Needed: the link between a robot's forearm tube and its tilting wrist head, 300 a year. Datum: wrist centre, tilt axis along y, forearm toward +x.
- Tube end at x = 467: bore 124, 8 deep; eight M12 screws come through it on a 168 circle, 15° either side of each diagonal. An 8 mm dowel at y = 84, z = 0 clocks the joint.
- Tilt reducer: seat y = 126 facing −y, pilot 190, flange 222, sixteen M8 on 206, rear end at y = 140.
- Motor, 130 square and 175 long, on a parallel axis at x = 240. It extends toward −y from y = 132, on a plate with a 172 spigot and a 196 flange.
- Three gears in line at x = 0, 120 and 240, tips 85, 165 and 85 across. Above y = 152 they reach y = 184 with their supports, and they share the reducer's grease. The middle gear's pin, 25 across, goes down to y = 143; a bridge, 120 across, stands on y = 152 over the gear at x = 0 and holds its outer bearing. The gear at x = 0 also needs a bearing, 52 across, seated at y = 145 to 152.
- Toward +x the tilting head reaches 119 from y = 80 to 100, and up to 126 below that.
- Two motors' cables arrive through the tube.
- Bending at the tube joint is 1.3 kN m at rest. Each kilogram here hangs about 1.4 m beyond the elbow.

Each kilogram costs the elbow about 14 N m, so I choose aluminium A356. The hollows suit sand cores, and 300 a year doesn't pay for a metal die. The casting is milled from three sides and drilled from a fourth, +z.

The gears set the layout: a flat case on the +y side, 35 deep inside, which leaves 3 mm over the bearings, with 14 mm walls that thin to 9 beside the motor plate. Its floor separates it from an open pocket where the motor lies, so the motor and its plugs stay within reach. Three 9 mm holes through the web behind the reducer let both rooms share one grease fill.

The front of the body stands at x = 128, 9 mm clear of the head, and slopes back below y = 84. At the other end a collar 192 across carries a short spigot for the tube, and a 100 mm bore brings the cables into the pocket. The worst tube screw sees 4 × 1,300 / (8 × 0.168) = 3.9 kN, and its thread is 22 deep because it sits in aluminium.

The model, in build123d:

```python
"""Wrist arm. J5 is the joint that tilts the head; J6 turns the tool flange on it."""

import math
from collections import namedtuple
from functools import cache
from types import SimpleNamespace as Sizes
from build123d import *

Holes = namedtuple("Holes", "way spots face d depth thread sink reamed pitch", defaults=(0, None, False, 0))
Seat = namedtuple("Seat", "way at d top floor was fit", defaults=(0, False))
Pad = namedtuple("Pad", "way at size top floor corner", defaults=(10,))
Groove = namedtuple("Groove", "way at d top floor")
PITCH = {3: 0.5, 4: 0.7, 5: 0.8, 6: 1, 8: 1.25, 10: 1.5, 12: 1.75, 14: 2, 16: 2}  # ISO 261
TAP_DRILL = {3: 2.5, 4: 3.3, 5: 4.2, 6: 5, 8: 6.8, 10: 8.5, 12: 10.2, 14: 12, 16: 14}
STOCK = 3  # on the machined faces of castings
DRAFT = 1
LEAD_IN = 1
SPIGOT_PLAY = 0.16  # comes off large turned spigots
PRESS = 0.05  # comes off the seat of a pressed bearing
TIGHT = 0.02  # goes on the journal of a pressed bearing
GROOVE = 4
DOWEL = (8, 16)  # ISO 2338; one clocks each link on the one before
GAUGE = (4, 6)  # a reamed hole on each side of every joint but J6; the two pins of the setting gauge go in when the joint is at zero
CENTRE = (0, 0)


def sense(way):
    return -1 if way[0] == "-" else 1


def ring(d, count, start=0, at=CENTRE):
    return arc(d, [start + 360 * k / count for k in range(count)], at)


def arc(d, angles, at=CENTRE):
    return [(at[0] + d / 2 * math.cos(math.radians(a)), at[1] + d / 2 * math.sin(math.radians(a))) for a in angles]


def grid(across, up, at=CENTRE):
    return sorted({(at[0] + i * across / 2, at[1] + j * up / 2) for i in (-1, 1) for j in (-1, 1)})


def tapped(way, spots, face, size, length, through=0):
    return Holes(way, spots, face, TAP_DRILL[size], through or length + 3 * PITCH[size], (size, through or length))


def port(way, spots, face, depth, length=0):
    """A grease hole, M10 x 1."""
    return Holes(way, spots, face, 9, depth, (10, length or depth), pitch=1)


def dowel_hole(way, at, face, pressed=False, play=0.5):
    """Reamed where the dowel is pressed in; drilled clear in the link that it clocks."""
    return Holes(way, [at], face, DOWEL[0] + (0 if pressed else play), DOWEL[1] / 2 + 1, reamed=pressed)


def gauge_hole(way, at, face):
    return Holes(way, [at], face, *GAUGE, reamed=True)


FOREARM = 1647
Shares = namedtuple("Shares", "case carrier bearing disc seal gear")  # kg
ROLL_RV = Sizes(length=73, body=200, rear=200, flange=250, front=19, back=40, carrier=176, bore=73, screw=10, screws=ring(228, 14), outputs=[(12, ring(136, 12, 15), 18)], dowel=(68, 0), kg=Shares(5.4, 7.6, 0.7, 1.8, 0.025, 6.1))
BEND_RV = Sizes(length=60, body=190, rear=190, flange=222, front=28, back=46, carrier=164, bore=38, screw=8, screws=ring(206, 16, 11.25), outputs=[(10, ring(132, 12, 15), 17)], dowel=(66, 0), kg=Shares(3.2, 5.9, 0.4, 1.05, 0.028, 0.38))
M23 = Sizes(thread=(23, 1, 10), d=28, high=36, tail=20, out=24, reach=26)
MID_MOTOR = Sizes(side=130, length=145, cap=(76, 30), plate=14, pilot=110, proud=6, circle=145, screw=8, shaft=22, tip=40, key=(6, 2.8), end=6, rotor=76, plug=M23, kg=9)
J5_BEARING = (40, 52, 7)  # 61808, one on each side of the teeth; they are pressed in before the reducer is fitted, and shoulders keep them there
J5_GEAR = Sizes(module=2.5, teeth=32, start=24, end=40, hub=36, journals=((12, 20), (42, 49)), journal=J5_BEARING[0] + TIGHT / 2, collar=43.5, motor=MID_MOTOR)
J5_IDLER = Sizes(module=2.5, teeth=64, start=0, end=26, bore=47 - PRESS / 2, land=42)
J5_CENTRES = J5_GEAR.module * (J5_GEAR.teeth + J5_IDLER.teeth) / 2
ELBOW = Sizes(drum=176, near=-186, far=10, motor_face=15, barrel=135, front=-338, step=-150, rear=13, side=152, far_side=140, nose=-278, rib=13, case=-108, top=390, lobe=178, lug=410, lugs=(-292, -196), wall=14)
J4_OUTPUT = ELBOW.front - ROLL_RV.back
J4_RING = Sizes(d=264, long=63, floor=25, hollow=254, spigot=190, rise=7, throat=64, seat=14, port=9)
TUBE = Sizes(root=J4_OUTPUT - J4_RING.floor, tip=-1180, flange=130, collar=95, wall=15, root_grip=38, tip_grip=20, spigot=124, root_circle=236, tip_circle=168)
TUBE_TURN = 45  # of the screw pairs, on the robot
TUBE_PAIR = 15
TUBE_PAIRS = [a + b for a in (0, 90, 180, 270) for b in (-TUBE_PAIR, TUBE_PAIR)]
ROOT_SCREWS, TIP_SCREWS = (arc(d, [a + TUBE_TURN for a in TUBE_PAIRS]) for d in (TUBE.root_circle, TUBE.tip_circle))
WRIST_ARM = Sizes(nose=119, tail=106, tail_x=318, front=128, corner=58, seam=103, case=187, floor=152, pocket=91, pocket_x=168, pocket_floor=126, wall=14, collar=96, joint=FOREARM + TUBE.tip, bore=100)
WRIST_RIM = [(124, 100), (136, 52, 60), (162, 16, 60), (236, -36, 160), (305, -112, 90), (380, -126, 200), (470, -112)]  # (x, y, radius)
J5_OUTPUT = 80
J5_WEB = J5_OUTPUT + BEND_RV.length + 3
J5_MOTOR, J5_IDLER_AT = (2 * J5_CENTRES, 0), (J5_CENTRES, 0)
J5_PLATE = Sizes(d=196, flange=8, spigot=172, thick=20, bore=90, ring=6, screw=5, screws=ring(184, 6, 0))
J5_BRIDGE = Sizes(d=120, hollow=92, roof=21.5, flange=27, boss=66, high=32, throat=47, play=0.3, rim=130, clear=172, screw=5, screws=arc(104, (60, 140, 220, 300)))  # carries the outer bearing
IDLER_BEARING = (25, 47, 12)  # 6005
IDLER_PIN = Sizes(deep=10, head=31, cap=3, shim=2, screw=8, seat=20)
SIDE_COVER = Sizes(sheet=6, screw=5, screws=arc(2 * WRIST_ARM.nose - 14, (90, 135, 180, 225, 270)) + arc(2 * WRIST_ARM.tail - 14, (-90, -45, 0, 45, 90), (WRIST_ARM.tail_x, 0)) + grid(0, 216, (98, 0)) + grid(0, 208, (196, 0)))
TIE_PLATE = Sizes(wide=46, foot=32, leg=62, sheet=4, screw=4, screws=grid(30, 12, (0, -22)), at=(326, -18), seat=84, clip=(0, 26))
WRIST_HOLES = Sizes(
    case=tapped("-y", BEND_RV.screws, J5_OUTPUT + BEND_RV.back, BEND_RV.screw, 19)._replace(depth=21.5),
    bridge=tapped("+y", J5_BRIDGE.screws, WRIST_ARM.floor, J5_BRIDGE.screw, 0, WRIST_ARM.floor - J5_WEB + 2),
    zero=gauge_hole("+z", (0, J5_WEB - 8), WRIST_ARM.nose),
    plate=tapped("+y", [(J5_MOTOR[0] + u, v) for u, v in J5_PLATE.screws], WRIST_ARM.floor - J5_PLATE.flange, J5_PLATE.screw, 12),
    idler=tapped("+y", [J5_IDLER_AT], WRIST_ARM.floor - IDLER_PIN.deep, IDLER_PIN.screw, 18),
    cover=tapped("+y", SIDE_COVER.screws, WRIST_ARM.case, SIDE_COVER.screw, 12),
    grease=port("-y", grid(0, 90, (364, 0)), WRIST_ARM.pocket_floor, WRIST_ARM.floor - WRIST_ARM.pocket_floor + 2),
    passages=Holes("+y", ring(140, 3, 60), WRIST_ARM.floor, 9, WRIST_ARM.floor - J5_WEB + 2),  # the gear case shares the reducer's grease
    dowel=dowel_hole("+x", (TUBE.tip_circle / 2, 0), WRIST_ARM.joint, pressed=True),
    tube=tapped("+x", TIP_SCREWS, WRIST_ARM.joint, 12, 22))
WRIST_CUTS = [
    Pad("+y", (160, 0), (590, 260), WRIST_ARM.case + STOCK, WRIST_ARM.case),
    Seat("+y", J5_MOTOR, J5_PLATE.d + 1, WRIST_ARM.floor + 2, WRIST_ARM.floor - J5_PLATE.flange, J5_PLATE.spigot - 2 * STOCK),
    Seat("+y", J5_MOTOR, J5_PLATE.spigot, WRIST_ARM.floor - J5_PLATE.flange, WRIST_ARM.pocket_floor - 1, J5_PLATE.spigot - 2 * STOCK, True),
    Seat("+y", CENTRE, J5_BRIDGE.d, WRIST_ARM.floor + STOCK, WRIST_ARM.floor, J5_BRIDGE.throat, True),
    Seat("+y", CENTRE, J5_BEARING[1] - PRESS / 2, WRIST_ARM.floor, WRIST_ARM.floor - J5_BEARING[2], J5_BRIDGE.throat, True),
    Seat("+y", J5_IDLER_AT, 44, WRIST_ARM.floor + STOCK, WRIST_ARM.floor),
    Seat("+y", J5_IDLER_AT, IDLER_BEARING[0], WRIST_ARM.floor, WRIST_ARM.floor - IDLER_PIN.deep, 0, True),
    Seat("-y", CENTRE, BEND_RV.flange + 3, WRIST_ARM.seam - 1, J5_OUTPUT + BEND_RV.back, BEND_RV.rear - 2 * STOCK),
    Seat("-y", CENTRE, BEND_RV.rear, J5_OUTPUT + BEND_RV.back, J5_WEB - 1, BEND_RV.rear - 2 * STOCK, True)]
AXES = {"x": Vector(1, 0, 0), "y": Vector(0, 1, 0), "z": Vector(0, 0, 1)}
CUT = Mode.SUBTRACT


def point(axis, at, s):
    return Vector(*at[:"xyz".index(axis)], s, *at["xyz".index(axis):])


def across(axis, s=0):
    return {"x": Plane.YZ.offset(s), "y": Plane.XZ.offset(-s), "z": Plane.XY.offset(s)}[axis]


def facing(way, s, at=CENTRE, turn=0):
    """The place of a piece whose z looks along way."""
    return Location(Plane(point(way[1], at, s), AXES["y" if way[1] == "x" else "x"], AXES[way[1]] * sense(way))) * Rot(0, 0, turn)


def corners(points):
    """A closed path through corners (u, v) or (u, v, radius): for each corner its start, middle and end."""
    path = []
    for before, here, after in zip(points[-1:] + points[:-1], points, points[1:] + points[:1]):
        p, r = complex(*here[:2]), here[2] if len(here) > 2 else 0
        a, b = ((q - p) / abs(q - p) for q in (complex(*before[:2]), complex(*after[:2])))
        half = math.acos(max(-1, min(1, (a / b).real))) / 2
        path.append((p + a * r / math.tan(half), p + (a + b) / abs(a + b) * r * (1 / math.sin(half) - 1), p + b * r / math.tan(half)) if r else (p, p, p))
    return path


def belt(*circles):
    """A closed path anticlockwise round circles (u, v, radius); a negative radius is a hollow, 0 a corner."""
    leaves = []
    for (u, v, r), (p, q, s) in zip(circles, circles[1:] + circles[:1]):
        leaves.append(math.atan2(q - v, p - u) - math.acos((r - s) / math.hypot(p - u, q - v)))
    path = []
    for (u, v, r), start, end in zip(circles, leaves[-1:] + leaves[:-1], leaves):
        sweep = (end - start) % math.tau if r > 0 else -((start - end) % math.tau)
        path.append(tuple(complex(u, v) + r * complex(math.cos(start + sweep * f), math.sin(start + sweep * f)) for f in (0, 0.5, 1)))
    return path


def oblong(wide, high, at=CENTRE, r=0):
    return corners([(at[0] + i * wide / 2, at[1] + j * high / 2, r) for i, j in ((-1, -1), (1, -1), (1, 1), (-1, 1))])


def span(u0, u1, v0, v1, r=0):
    return oblong(abs(u1 - u0), abs(v1 - v0), ((u0 + u1) / 2, (v0 + v1) / 2), r)


def sketch(path):
    edges = []
    for (a, m, b), (c, _, _) in zip(path, path[1:] + path[:1]):
        if abs(b - a) > 1e-6:
            edges.append(Edge.make_three_point_arc(*((p.real, p.imag) for p in (a, m, b))))
        if abs(c - b) > 1e-6:
            edges.append(Edge.make_line((b.real, b.imag), (c.real, c.imag)))
    return Face(Wire(edges))


def slab(axis, path, a, b, mode=Mode.ADD, edge=0):
    """Extrudes a path from a to b; edge rounds both of its faces."""
    solid = Solid.extrude(across(axis, a) * sketch(path), AXES[axis] * (b - a))
    if edge:
        solid = solid.fillet(edge, [e for e in solid.edges() if abs((e @ 0 - e @ 1).dot(AXES[axis])) < 1e-6])
    add(solid, mode=mode)


def inset(path, by):
    """The same path, moved inward."""
    turn = math.copysign(1, sum((a[1].conjugate() * b[1]).imag for a, b in zip(path, path[1:] + path[:1])))
    moved = []
    for (_, _, last), (a, m, b), (then, _, _) in zip(path[-1:] + path[:-1], path, path[1:] + path[:1]):
        p, q = (turn * 1j * v / abs(v) for v in (a - last, then - b))
        if abs(b - a) < 1e-6:
            moved.append((a + by * (p + q) / (1 + (p / q).real),) * 3)
        else:
            moved.append((a + by * p, m + by * turn * 1j * (b - a) / abs(b - a), b + by * q))
    return moved


def tapered(axis, paths, mode=Mode.ADD):
    """A ruled loft through paths, each at its place along the axis."""
    add(Solid.make_loft([across(axis, s) * sketch(path).outer_wire() for s, path in paths.items()], ruled=True), mode=mode)


def drafted(axis, path, parting, *ends, mode=Mode.ADD, angle=DRAFT):
    """A path at the parting, drawn to one or two ends with draft."""
    tapered(axis, {s: inset(path, abs(s - parting) * math.tan(math.radians(angle))) for s in sorted({parting, *ends})}, mode)


def spin(axis, profile, at=CENTRE, mode=Mode.ADD):
    """Revolves corners (radius, place along the axis, corner radius)."""
    side = AXES["y" if axis == "x" else "x"]
    plane = Plane(point(axis, at, 0), side, side.cross(AXES[axis]))
    revolve(plane * sketch(corners(profile)), Axis(plane.origin, AXES[axis]), mode=mode)


def boss(axis, d, a, b, spots=(CENTRE,), mode=Mode.ADD, bore=0):
    with BuildSketch(across(axis, a)) as circles:
        with Locations(*spots):
            Circle(d / 2)
            if bore:
                Circle(bore / 2, mode=CUT)
    extrude(circles.sketch, abs(b - a), AXES[axis] * math.copysign(1, b - a), mode=mode)


def blend(part, radius, where=None):
    """Fillets the edges that the last feature made, or those whose every point passes where."""
    fillet([e for e in part.edges() if all(where(e @ f) for f in (0, 0.3, 0.7, 1))] if where else part.edges(Select.NEW), radius)


def tool(profile):
    return Solid.revolve(Plane.XZ * sketch(corners(profile)), 360, Axis.Z)


def hole_shape(row):
    """Counterbore above z = 0; thread at its major diameter, drilled depth and drill point below it."""
    size, length = row.thread or (row.d, row.depth)
    top = [(0, row.sink[1] + 1), (row.sink[0] / 2, row.sink[1] + 1), (row.sink[0] / 2, 0), (size / 2, 0)] if row.sink else [(0, 1), (size / 2, 1)]
    pilot = [(row.d / 2, -length), (row.d / 2, -row.depth)] if length < row.depth else []
    return tool([*top, (size / 2, -length), *pilot, (0, -row.depth - 0.3 * row.d)])


def drill(*rows):
    add([facing(row.way, row.face, at) * shape for row in rows for shape in [hole_shape(row)] for at in row.spots], mode=CUT)


def machine(cuts):
    for cut in cuts:
        up = sense(cut.way)
        if isinstance(cut, Pad):
            slab(cut.way[1], oblong(*cut.size, cut.at, cut.corner), cut.floor, cut.top + up, CUT)
        elif isinstance(cut, Groove):
            boss(cut.way[1], cut.d + GROOVE, cut.floor, cut.top + up, [cut.at], CUT, cut.d - GROOVE)
        else:
            r = cut.d / 2
            mouth = [(r, cut.top - up * LEAD_IN), (r + LEAD_IN + 0.5, cut.top + up * 0.5), (0, cut.top + up * 0.5)] if cut.fit else [(r, cut.top + up), (0, cut.top + up)]
            spin(cut.way[1], [(0, cut.floor), (r, cut.floor), *mouth], cut.at, CUT)


def finished(outside, room, cuts, holes):
    """A casting as it leaves the machines."""
    with BuildPart() as piece:
        add(outside)
        add(room, mode=CUT)
        machine(cuts)
        drill(*vars(holes).values())
    return piece.part


def wrist_plan(wall=0):
    return belt((0, 0, WRIST_ARM.nose - wall), (WRIST_ARM.tail_x, 0, WRIST_ARM.tail - wall))


@cache
def wrist_opening():
    """All that lies beyond the rim of the motor pocket and before the J5 drum."""
    with BuildPart() as opening:
        drafted("z", corners([(-160, WRIST_RIM[0][1]), *WRIST_RIM, (470, -170), (-160, -170)]), 0, -150, 150)
    return opening.part


@cache
def wrist_outside():
    w = WRIST_ARM
    with BuildPart() as arm:
        lean = (w.nose - w.tail) / w.tail_x
        corner = (w.front + w.corner, (w.nose - w.corner - lean * (w.front + w.corner)) / math.sqrt(1 - lean * lean))
        slab("y", belt((*corner, w.corner), (corner[0], -corner[1], w.corner), (w.tail_x, 0, w.tail)), -140, w.seam + 1)
        add(wrist_opening(), mode=CUT)
        blend(arm, 4)
        slab("y", wrist_plan(), w.seam, w.case + STOCK)
        blend(arm, 6, lambda p: abs(p.Y - w.seam) < 0.01 and p.X > w.front - 1)
        spin("x", [(0, w.tail_x + 30), (w.collar, w.tail_x + 30), (w.collar, w.joint + STOCK), (TUBE.spigot / 2 + STOCK, w.joint + STOCK), (TUBE.spigot / 2 + STOCK, w.joint + 5), (0, w.joint + 5)])
        blend(arm, 22)
        drafted("z", span(-w.nose - 2, -w.nose + 5, w.seam + 11, w.seam + 35, 2), 0, -26, 26)  # the pad for the zero scale of J5
    return arm.part


@cache
def wrist_room():
    """The motor pocket, and behind it the gear case and the way to the tube."""
    w, seat = WRIST_ARM, J5_OUTPUT + BEND_RV.back
    with BuildPart() as room:
        slab("y", belt((w.pocket_x + 16, w.pocket - 16, 16), (w.pocket_x + 16, 16 - w.pocket, 16), (w.tail_x, 0, w.pocket)), -140, w.pocket_floor)
        slab("y", wrist_plan(w.wall), w.floor, w.case + STOCK)
        boss("y", J5_PLATE.d + 4, w.floor, w.case + STOCK, [J5_MOTOR])
        boss("y", 36, w.floor, w.floor + STOCK, [J5_IDLER_AT], CUT)
        with BuildPart(mode=CUT):
            boss("y", J5_BRIDGE.rim, w.floor, w.floor + STOCK)
            boss("y", J5_BRIDGE.clear, w.floor, w.floor + STOCK, [J5_IDLER_AT], CUT)
        boss("y", J5_PLATE.spigot - 2 * STOCK, w.pocket_floor - 1, w.floor + 1, [J5_MOTOR])
        spin("y", [(0, w.seam - 4), (BEND_RV.flange / 2 - 1.5, w.seam - 4), (BEND_RV.flange / 2 - 1.5, seat - STOCK), (BEND_RV.rear / 2 - STOCK, seat - STOCK), (BEND_RV.rear / 2 - STOCK, J5_WEB), (J5_BRIDGE.throat / 2, J5_WEB), (J5_BRIDGE.throat / 2, w.floor + STOCK + 1), (0, w.floor + STOCK + 1)])
        spin("x", [(0, w.tail_x), (66, w.tail_x), (64, w.joint - 34, 10), (w.bore / 2, w.joint - 18, 10), (w.bore / 2, w.joint + 5), (0, w.joint + 5)])
        slab("y", span(TIE_PLATE.at[0] - TIE_PLATE.wide / 2 - 3, w.tail_x + 70, TIE_PLATE.seat, w.tail), TIE_PLATE.at[1] - TIE_PLATE.foot - 8, TIE_PLATE.at[1] + 6, CUT)
    return room.part


TIE_HOLES = tapped("+z", [(TIE_PLATE.at[0] + u, TIE_PLATE.at[1] + v) for u, v in TIE_PLATE.screws], WRIST_ARM.tail + 3, TIE_PLATE.screw, 0, WRIST_ARM.tail + 5 - TIE_PLATE.seat)

w, r = WRIST_ARM, (TUBE.spigot - SPIGOT_PLAY) / 2
with BuildPart() as arm:
    add(finished(wrist_outside(), wrist_room(), WRIST_CUTS, WRIST_HOLES))
    spin("x", [(r, w.joint), (w.collar + 5, w.joint), (w.collar + 5, w.joint + 6), (r - LEAD_IN - 1, w.joint + 6), (r, w.joint + 5 - LEAD_IN)], mode=CUT)
    drill(TIE_HOLES)

result = arm.part
```
